A return spring is put into a housing from below as the last step, and this plug closes the hole and carries the spring's foot. The hole is threaded M10 × 0.75 through a 4 mm aluminium floor, on whose upper face a sliding lifter lands; the spring is 8.5 mm outside and 6.7 mm inside, 82 mm long when free, and works between 49.7 and 32.7 mm with 18 to 28 N. When raised, the lifter leaves the spring's lowest 17 mm without a wall beside it, and under the housing another opening begins 7 mm from the plug's axis. One fitter tightens it with a screwdriver; 1,000 plugs a year, for indoor use.

A spring this slender would bow where nothing surrounds it. I give the plug a Ø6 mm pin, 24 mm long, inside the coils. It bridges the open 17 mm and still reaches almost 7 mm into the raised lifter, yet ends 8.7 mm below the spring's top when that is fully down.

The threaded stem is 3.8 mm long, 0.2 mm short of the floor's thickness, so the lifter lands on the floor and not on the plug. The fine thread gets about three turns into that short length, ample for 28 N. The head is Ø13 mm, which stops 0.5 mm short of the neighbouring opening, and has a 1.6 mm screwdriver slot. Pin, thread and head are turned in one holding from free-cutting bar, then the slot is milled. A 1 mm chamfer on the pin leads the spring on.

The part in CadQuery (millimetres):

```python
"""Spring plug, drawn upside down: in the housing the pin points up. The head's seat is at z = 0."""

import cadquery as cq

PITCH = {3: 0.5, 4: 0.7, 5: 0.8, 6: 1, 7: 0.5, 8: 1.25, 10: 0.75}  # M7 and M10 are fine threads
RELIEF_W = 1.5  # groove between a thread and its shoulder
EDGE = 0.5  # usual chamfer
PLUG_M, PLUG_STEM, PLUG_RELIEF, PLUG_PIN_D, PLUG_PIN_L = 10, 3.8, 1.1, 6, 24  # the spring goes in last, on this plug's pin
PLUG_HEAD_D, PLUG_HEAD_H, PLUG_SLOT_W, PLUG_SLOT_H = 13, 2.2, 1.6, 1.2


def relief_d(m):
    return m - 1.4 * PITCH[m]


def threaded_stem(m, length, relief=RELIEF_W):
    """A thread that points down from a shoulder at z = 0, with its relief and lead-in."""
    return (
        cq.Workplane("XY", origin=(0, 0, -relief))
        .circle(m / 2)
        .extrude(-(length - relief))
        .faces("<Z")
        .edges()
        .chamfer((m - relief_d(m)) / 2)
        .union(cq.Workplane("XY").circle(relief_d(m) / 2).extrude(-relief))
    )


slot = cq.Workplane("XY", origin=(0, 0, PLUG_HEAD_H - PLUG_SLOT_H)).box(
    PLUG_HEAD_D + 1, PLUG_SLOT_W, PLUG_SLOT_H, centered=(True, True, False)
)

plug = (
    cq.Workplane("XY")
    .circle(PLUG_HEAD_D / 2)
    .extrude(PLUG_HEAD_H)
    .faces(">Z")
    .edges()
    .chamfer(EDGE)
    .faces("<Z")
    .workplane()
    .circle(PLUG_PIN_D / 2)
    .extrude(PLUG_STEM + PLUG_PIN_L)
    .faces("<Z")
    .edges()
    .chamfer(2 * EDGE)
    .union(threaded_stem(PLUG_M, PLUG_STEM, PLUG_RELIEF))
    .cut(slot)
)

result = plug
```
